The backbone of a crawler's track unit, between hull and belt; 100 a year, left and right. From midway between the axles (x rearward, z up), the hull has M5 bolt holes at x −15 and 70, z ±22 mm, and 4.3 mm pin holes at the same x, z 0. A motor mount has a 43 mm body at x 125.5 and four M3 screws on a 50 mm circle from 45°. The idler's slider, at x −125.5, moves 4 mm forward and 5 back; it has M4 clamp screws at z ±32 and a 10.5 mm screw head at z 0. Jack blocks have M3 screws at x −124.5 and −116.5, z ±22.5. Spacers with M3 threads stand at x −79, 3.5 and 86, z −38, and at −79 and 86, z 38. The belt's inside radius is 43.5 mm round both axles. Loads: 83 N weight, 90 N pull, wet soil.

Everything in the track unit is located from this plate, so it is one flat piece: 4 mm 5052 aluminium, laser-cut, then drilled. Four millimetres gives eight turns of M3 thread for mount and jack blocks, and swallows the idler screw's head in a 12 mm slot.

The plate is 84 mm high with a 42 mm rear radius and 10 mm front corners, which keeps it at least 1 mm inside the belt over the slider's whole travel. The idler slot opens forward and the clamp slots are 9 mm between centres, to match the slider's travel.

Hull bolts go into self-clinching nuts, and 4 mm holes hold the pins. The spacer holes are countersunk on the hull side, so the plate lies flat. Both rows have three holes although five spacers are used; the plate is then symmetrical and serves either side. These countersinks come within about 0.3 mm of the edge chamfer, the price of spacers placed so far out.

The part in OpenSCAD (millimetres):

```openscad
// Inner plate. Its y is the brief's z; its own z runs outward through the thickness, from 0 on the hull side.

$fn = 96;
eps = 0.01;

SIDES = [-1, 1]; // left, right
CLEAR_3 = 3.4; // clearance holes, ISO 273
CLEAR_4 = 4.5;
SUNK_3 = 6.8; // countersink for ISO 10642
CLINCH_5 = 6.4; // self-clinching nut: shank
PLATE_EDGE = 0.3; // chamfer round both faces of the track plates, by which the robot is lifted
AXLE_X = 125.5;
INNER_T = 4;
PLATE_R = 42;
PLATE_REAR = 124;
SPACER_X = [-79, 3.5, 86];
SPACER_Z = 38;
INNER_FRONT = -136;
INNER_CORNER = 10;
HEAD_SLOT = 12; // slot for the idler axle's screw
TENSION = 4; // travel forward
SLACK = 5; // and back until the belt hangs slack
CLAMP_Z = 32;
JACK_Z = 22.5;
BLOCK_X = -120.5;
BLOCK_PITCH = 8;
BOLTS = [for (x = [-15, 70], z = [-22, 22]) [x, z]]; // track unit to box
DOWELS = [[-15, 0], [70, 0]];
DOWEL_D = 4;
MOUNT_PCD = 50;
MOUNT_D = 43;

// Points spaced evenly round the origin.
function ring_of(radius, count, start = 0) =
    [for (k = [0 : count - 1]) let (a = start + 360 * k / count) radius * [cos(a), sin(a)]];

BLOCK_SCREWS = [for (b = SIDES, a = SIDES) [BLOCK_X + a * BLOCK_PITCH / 2, b * JACK_Z]];
MOUNT_SCREWS = [for (p = ring_of(MOUNT_PCD / 2, 4, 45)) [AXLE_X, 0] + p];
INNER_SPACERS = [for (x = SPACER_X, s = SIDES) [x, s * SPACER_Z]]; // both rows are full, so that one plate serves both sides

// A disc of the plate's thickness, chamfered round both faces.
module edged_disc(r) {
    cylinder(h = INNER_T, r = r - PLATE_EDGE);
    translate([0, 0, PLATE_EDGE])
        cylinder(h = INNER_T - 2 * PLATE_EDGE, r = r);
}

module blank() {
    hull() {
        for (s = SIDES)
            translate([INNER_FRONT + INNER_CORNER, s * (PLATE_R - INNER_CORNER), 0])
                edged_disc(INNER_CORNER);
        translate([PLATE_REAR, 0, 0])
            edged_disc(PLATE_R, $fn = 192);
    }
}

// Sweeps a convex cutter along x.
module slot(from, to) {
    hull()
        for (x = [from, to])
            translate([x, 0, 0])
                children();
}

module drill(d) {
    translate([0, 0, -eps])
        cylinder(h = INNER_T + 2 * eps, d = d);
}

// Slot open at the front, chamfered round both faces.
module head_slot() {
    from = INNER_FRONT - HEAD_SLOT;
    to = SLACK - AXLE_X;
    r = HEAD_SLOT / 2;
    flare = PLATE_EDGE + eps;
    slot(from, to)
        drill(HEAD_SLOT);
    slot(from, to)
        translate([0, 0, -eps])
            cylinder(h = flare, r1 = r + flare, r2 = r);
    slot(from, to)
        translate([0, 0, INNER_T - PLATE_EDGE])
            cylinder(h = flare, r1 = r, r2 = r + flare);
}

module holes(points, d) {
    for (p = points)
        translate(p)
            drill(d);
}

module countersunk_hole() {
    drill(CLEAR_3);
    translate([0, 0, -eps])
        cylinder(h = SUNK_3 / 2 + eps, r1 = SUNK_3 / 2 + eps, r2 = 0);
}

difference() {
    blank();
    head_slot();
    for (s = SIDES)
        translate([(SLACK - TENSION) / 2 - AXLE_X, s * CLAMP_Z, 0])
            slot(-(TENSION + SLACK) / 2, (TENSION + SLACK) / 2)
                drill(CLEAR_4);
    translate([AXLE_X, 0, 0])
        drill(MOUNT_D + 0.3, $fn = 192);
    holes(concat(BLOCK_SCREWS, MOUNT_SCREWS), 3);
    holes(BOLTS, CLINCH_5);
    holes(DOWELS, DOWEL_D);
    for (p = INNER_SPACERS)
        translate(p)
            countersunk_hole();
}
```
